This is the output of a 180 degree swivel drive: tools bolt to its front face, which is the datum. Tools need four M4 on a 30 mm circle with 7 mm sleeves, a 15 mm centre seat and a 10 mm passage. Two bearings of 50 mm bore sit between 13 and 29 mm behind the face, pushed on from the front and squeezed by a ring nut, M50 x 0.75. The nut has 30 scallops round its inner edge, and is locked in one of them by an M2.5 screw with a 5.7 x 2.2 mm head, 22.8 mm off the axis, in either of two places 42 degrees apart. A 12 mm tube carries the passage rearward. At 34.8 mm a steel arm and a gear wheel bolt on, with a 28 mm pilot entering 4 mm, four M3 on a 36 mm circle and a 4 mm dowel 18 mm off the axis. Loads are 1,200 N sideways, 700 N axially, and 25.5 N m through the dowel in a crash. Yearly need: 2,000.

Nearly every surface is round about one axis, so the plate is turned from 6061-T6 bar in two chuckings and drilled from both faces. Aluminium keeps the turning mass low, and anodising protects the face that tools rub on.

The outside steps from the M50 thread, through a relief 1.6 mm wide, to a 49.99 mm bearing seat and a 55 mm shoulder that stops the rear inner ring.

From the rear, a 28 mm pocket runs 18.8 mm deep. It takes the wheel's pilot and removes metal that carries little. The 16 mm left in front holds the tool threads and 11.6 mm of seat for the tube.

In a crash the dowel sees 25.5 / 0.018 = 1,417 N. Over 4 x 7.5 mm that is 47 MPa on average, but more at the edge, so it needs a test. The lock screw's seats break through the rim, and their threads stay about 0.5 mm inside the outer one.

The part in build123d (millimetres):

```python
"""Rotating plate. z runs rearward along the axis; the front face, the brief's datum, lies at z = -10."""

import math
from build123d import *

PITCH = {2: 0.4, 2.5: 0.45, 3: 0.5, 4: 0.7, 5: 0.8, 6: 1.0}
DRILL_POINT = 118
EDGE = 0.3  # broken edges and lead-ins
LEAD_IN = 0.5
PRESS = 0.02  # interference of a press fit
PIN_D = 4
PIN_TIGHT = PIN_D - PRESS
BEARING_D = 50
BEARING_W = 7
BEARING_FRONT = 3
SPACER_L = 2
SPACER_FRONT = BEARING_FRONT + BEARING_W
BEARING_BACK = SPACER_FRONT + SPACER_L + BEARING_W
INNER_SHOULDER_D = 55
PLATE_D = BEARING_D
PLATE_FACE = -10
RELIEF_D, RELIEF_AT, RELIEF_W = 48.8, 2, 1.6
SEAT_D = BEARING_D - 0.01
PLATE_BACK = 24.8
CENTRE_D, CENTRE_DEPTH = 15, 2.7  # seat of a ZBH-15 centring sleeve
BORE_D = 10
TUBE_OD = 12
TUBE_FRONT = -5.6
POCKET_D, POCKET_FLOOR = 28, 6
TOOL_R, TOOL_DEPTH = 15, 9  # four M4
TOOL_SLEEVE_D, TOOL_SLEEVE_DEPTH = 7, 1.6  # seat of a ZBH-7 centring sleeve
MARK_R, MARK_D = 22.5, 2.6
LOCK_R, LOCK_SEAT_D, LOCK_SEAT_DEPTH, LOCK_DEPTH = 22.8, 6, 2.3, 7.5
SCALLOPS = 30
SCALLOP_STEP = 360 / SCALLOPS
LOCK_ANGLES = (-2 * SCALLOP_STEP, -5.5 * SCALLOP_STEP)
WHEEL_SCREW_R, WHEEL_THREAD, WHEEL_DOWEL_IN = 18, 7.5, 7.5


def polar(radius, angle):
    return radius * math.cos(math.radians(angle)), radius * math.sin(math.radians(angle))


def slope(angle):
    return math.tan(math.radians(angle))


TOOL_HOLES = [polar(TOOL_R, a) for a in range(0, 360, 90)]
LOCK_HOLES = [polar(LOCK_R, a) for a in LOCK_ANGLES]
WHEEL_HOLES = [polar(WHEEL_SCREW_R, a) for a in range(45, 360, 90)]
WHEEL_DOWEL = (0, -WHEEL_SCREW_R)
PLATE_OUTSIDE = [(PLATE_D / 2, PLATE_FACE, LEAD_IN), (PLATE_D / 2, RELIEF_AT), (RELIEF_D / 2, RELIEF_AT), (RELIEF_D / 2, RELIEF_AT + RELIEF_W),
                 (SEAT_D / 2, RELIEF_AT + RELIEF_W), (SEAT_D / 2, BEARING_BACK), (INNER_SHOULDER_D / 2, BEARING_BACK),
                 (INNER_SHOULDER_D / 2, PLATE_BACK, EDGE)]
PLATE_INSIDE = [(CENTRE_D / 2, PLATE_FACE, EDGE), (CENTRE_D / 2, PLATE_FACE + CENTRE_DEPTH), (BORE_D / 2, PLATE_FACE + CENTRE_DEPTH, EDGE),
                (BORE_D / 2, TUBE_FRONT), (TUBE_OD / 2, TUBE_FRONT), (TUBE_OD / 2, POCKET_FLOOR, LEAD_IN), (POCKET_D / 2, POCKET_FLOOR),
                (POCKET_D / 2, PLATE_BACK, LEAD_IN)]


def chamfered(points):
    """A closed outline whose corners are cut back by their third number."""
    out = []
    for k, (a, b, *cut) in enumerate(points):
        for near in (points[k - 1], points[(k + 1) % len(points)]) if cut else ():
            share = cut[0] / math.dist((a, b), near[:2])
            out.append((a + (near[0] - a) * share, b + (near[1] - b) * share))
        if not cut:
            out.append((a, b))
    return out


def half_section(outside, inside=None):
    """The sketch of a round piece, to be revolved about Z."""
    inside = inside or [(0, outside[0][1]), (0, outside[-1][1])]
    with BuildSketch(Plane.XZ) as sketch:
        with BuildLine():
            Polyline(chamfered(outside + inside[::-1]), close=True)
        make_face()
    return sketch.sketch


def round_body(outside, inside=None):
    with BuildPart() as body:
        revolve(half_section(outside, inside), Axis.Z)
    return body.part


def point_length(d):
    return d / 2 / slope(DRILL_POINT / 2)


def drilled(d, depth, mouth=0.0):
    """A blind hole down from z = 0, with the drill's point and a countersunk mouth."""
    top = [(d / 2, (d - mouth) / 2), (mouth / 2, 0)] if mouth else [(d / 2, 0)]
    with BuildPart() as hole:
        revolve(half_section([(d / 2, -depth), *top], [(0, -depth - point_length(d)), (0, 0)]), Axis.Z)
    return hole.part


def core_depth(size, depth):
    return depth + 2 * PITCH[size]


def tapped(size, depth, mouth=0.0):
    """A blind metric thread down from z = 0, over its core hole."""
    core, top = size - PITCH[size], [(size / 2, (size - mouth) / 2), (mouth / 2, 0)] if mouth else [(size / 2, 0)]
    floor = core_depth(size, depth)
    return round_body([(core / 2, -floor), (core / 2, -depth), (size / 2, -depth), *top], [(0, -floor - point_length(core)), (0, 0)])


def on(z, places, facing=1):
    """Places on the face at z; facing is the way that the face looks along Z."""
    return [Pos(x, y, z) * Rot(0, 0 if facing > 0 else 180, 0) for x, y in places]


with BuildPart() as plate:
    revolve(half_section(PLATE_OUTSIDE, PLATE_INSIDE), Axis.Z)
    with Locations(*on(PLATE_FACE, TOOL_HOLES, -1)):
        Hole(TOOL_SLEEVE_D / 2, TOOL_SLEEVE_DEPTH)
        with Locations((0, 0, -TOOL_SLEEVE_DEPTH)):
            add(tapped(4, TOOL_DEPTH - TOOL_SLEEVE_DEPTH, 4 + 2 * EDGE), mode=Mode.SUBTRACT)
    with Locations(*on(PLATE_FACE, LOCK_HOLES, -1)):
        add(tapped(2.5, LOCK_DEPTH), mode=Mode.SUBTRACT)
        Hole(LOCK_SEAT_D / 2, LOCK_SEAT_DEPTH)
    with Locations((0, MARK_R, PLATE_FACE)):  # index mark
        Cone(MARK_D / 2, 0, MARK_D / 2 / slope(60), align=(Align.CENTER, Align.CENTER, Align.MIN), mode=Mode.SUBTRACT)
    with Locations(*on(PLATE_BACK, WHEEL_HOLES)):
        add(tapped(3, WHEEL_THREAD, 3 + 2 * EDGE), mode=Mode.SUBTRACT)
    with Locations(*on(PLATE_BACK, [WHEEL_DOWEL])):
        add(drilled(PIN_TIGHT, WHEEL_DOWEL_IN + 1, PIN_D + 2 * EDGE), mode=Mode.SUBTRACT)

result = plate.part
```
